- Sets how far an air cylinder extends: it is screwed along the tail of the rod and meets a bumper on the cap.
- Datum: the face that meets the bumper, with the collar backed off. Smooth rod, 11.97 mm across, reaches 3 mm behind it. Then comes a 2 mm relief and M10 x 1.25 up to the rod's end at 50 mm.
- It must screw 25 mm towards the cap from there.
- A lock nut, 17 mm across flats and 6 mm thick, jams it from behind and must stay fully on the rod.
- A mounting foot with a 28 mm hole must go on over it.
- Turned by hand; held with a spanner while the nut takes 15 N m.
- Blows of 2.5 kN.
- 5,000 a year.

Screwed fully in, the collar has 28 mm of smooth rod inside it, and a thread can't run there. The front is therefore counterbored 17 mm wide and 29 mm deep. The remaining 15 mm carries the M10 x 1.25 thread, and the total of 44 mm leaves the rod's last 6 mm to the lock nut.

At least 13.7 mm of thread is engaged at any setting. A 2.5 kN blow shears it at about 2,500/(π × 10 × 13.7/2) = 12 MPa, so 6061-T6 is strong enough and keeps the moving mass low.

The collar is turned from bar and anodised black. The first 27 mm is round, to grip by hand, and 27.5 mm across to pass the foot's hole. The last 17 mm is a milled hexagon, 22 mm across flats, for the spanner.

CAD program (build123d, mm):

```python
"""Stop collar. z = 0 is the face that meets the bumper."""

from math import isclose, radians, tan
from build123d import *

ADJUSTMENT = 25
EDGE = 0.3
CHAMFER = 0.5
HEX_CHAMFER = 30
NOSE_D = 28
ROD_THREAD_D = 10
COLLAR_D = NOSE_D - 0.5  # held under the SC32 pilot, so that a rear foot goes on over it
COLLAR_ROUND_L, COLLAR_AF, COLLAR_L = 27, 22, 44
COLLAR_BORE, COLLAR_MOUTH, COLLAR_FACE_D = 17, 1, 24
COLLAR_OVERLAP = 3  # smooth rod inside the collar when it is backed off
COLLAR_BORE_L = COLLAR_OVERLAP + ADJUSTMENT + 1


def section(points, rounds=()):
    """Half section through (radius, z) points, to revolve about z; rounds: (index of a point, fillet radius)."""
    with BuildSketch(Plane.XZ) as half:
        with BuildLine():
            Polyline(*points, close=True)
        make_face()
        for index, radius in rounds:
            fillet(half.vertices().sort_by_distance((*points[index], 0))[0], radius)
    return half.sketch


def hexagon(across_flats, z):
    with BuildSketch(Plane.XY.offset(z)) as outline:
        RegularPolygon(across_flats / 2, 6, major_radius=False)
    return outline.sketch


def circles(builder, d):
    return builder.edges().filter_by(GeomType.CIRCLE).filter_by(lambda edge: isclose(edge.radius, d / 2))


def lean(length, degrees):
    return length * tan(radians(degrees))


def corner_cone(face_d, z, way):
    """Half section that takes the corners off a hexagon's end; way is the side that the end looks to."""
    r = face_d / 2
    return section([(r, z), (2 * r, z), (2 * r, z - way * lean(r, HEX_CHAMFER))])


with BuildPart() as collar:
    with BuildSketch():
        Circle(COLLAR_D / 2)
    extrude(amount=COLLAR_ROUND_L)
    chamfer(collar.edges().filter_by(GeomType.CIRCLE), CHAMFER)
    extrude(hexagon(COLLAR_AF, COLLAR_ROUND_L), amount=COLLAR_L - COLLAR_ROUND_L)
    revolve(corner_cone(COLLAR_FACE_D, COLLAR_L, 1), Axis.Z, mode=Mode.SUBTRACT)
    revolve(section([(0, 0), (COLLAR_BORE / 2 + COLLAR_MOUTH, 0), (COLLAR_BORE / 2, COLLAR_MOUTH),
                     (COLLAR_BORE / 2, COLLAR_BORE_L), (0, COLLAR_BORE_L)]), Axis.Z, mode=Mode.SUBTRACT)
    Hole(ROD_THREAD_D / 2)
    chamfer(circles(collar, ROD_THREAD_D), EDGE)

result = collar.part
```
